- A knee brace's winch is screwed down through three stacked plastic pieces. This part keeps the screw tight although plastic creeps.
- Screw: M4, with a washer of 4.3 mm bore and 12 mm outside at each end.
- Stack between the washers: 22.0 mm in all, of which the middle piece is 3.5 to 7.5 mm.
- Holes through all three pieces: 6.8 mm, in line.
- Clamping force 1.5 kN; the winch adds up to about 470 N of working pull.
- Dropped in from above during assembly; sweat may reach it.
- 80 a year.

Clamped directly, the plastic would creep and the screw would go slack. A metal tube between the washers carries the clamping force instead. Its length is the real decision: it must be slightly shorter than the stack, so that the pieces are nipped together first, and then the metal stops the squeeze. A sleeve 0.2 shorter would be too short. Squeezing 22 mm of plastic (about 1.7 GPa) by 0.2 takes 15 MPa, or 1.2 kN on the 77 mm² under a washer alone, and more as the load spreads. At most 0.3 of the 1.5 kN would then reach the metal, perhaps none, and the screw could still creep slack. So the sleeve is only 0.05 shorter, 21.95 mm for a stack of 22.0: a nip of 0.05 takes some 0.3 to 0.6 kN and leaves the metal about 0.9 or more, above the winch's 470 N. Plastic pieces vary by more than 0.05, and a sleeve can only be faced shorter, so turn them all 23 mm long at first. Then measure the stack, pressed together, at each screw, face its sleeve to 0.05 less and cut that end's lead-in last. The model below is the finished sleeve, faced for a stack of exactly 22.0 mm.

Outside it is 6.5 mm, which drops freely into the 6.8 holes; the bore is 4.3 for the M4 screw. Both ends have 0.3 mm lead-ins outside, and one end has one in the bore. That end is the narrowest ring, from 4.9 to 5.9 mm across, or 8.5 mm². At 1.5 kN it sees 177 MPa, which 6061-T6 stands.

Turning suits it: drill, turn and face to length from bar. Aluminium cuts quickly, is light and doesn't rust.

The part in FreeCAD (millimetres):

```python
"""Saddle sleeve."""

import FreeCAD as App
import Part
from FreeCAD import Vector

LEAD_IN = 0.3
SADDLE_NUT_SEAT = 90
SPOOL_AT = (191, 0, 142)
PLINTH_TOP = -30
SADDLE_SLEEVE = (4.3, 6.5, SPOOL_AT[2] + PLINTH_TOP - SADDLE_NUT_SEAT - 0.05)  # takes a bolt's preload past the three plastic pieces; turned 23 long, then faced to 0.05 less than the measured stack


def turned(profile):
    """A solid of revolution about z, from (radius, z) corners."""
    points = [Vector(r, 0, z) for r, z in profile]
    face = Part.Face(Part.makePolygon(points + points[:1]))
    return face.revolve(Vector(0, 0, 0), Vector(0, 0, 1), 360)


def bush(bore, outside, length):
    """A turned sleeve with a lead-in at each end."""
    r, c = outside / 2, LEAD_IN
    return turned([(bore / 2, 0), (r - c, 0), (r, c), (r, length - c), (r - c, length), (bore / 2 + c, length), (bore / 2, length - c)])


result = bush(*SADDLE_SLEEVE)
Part.show(result)
```
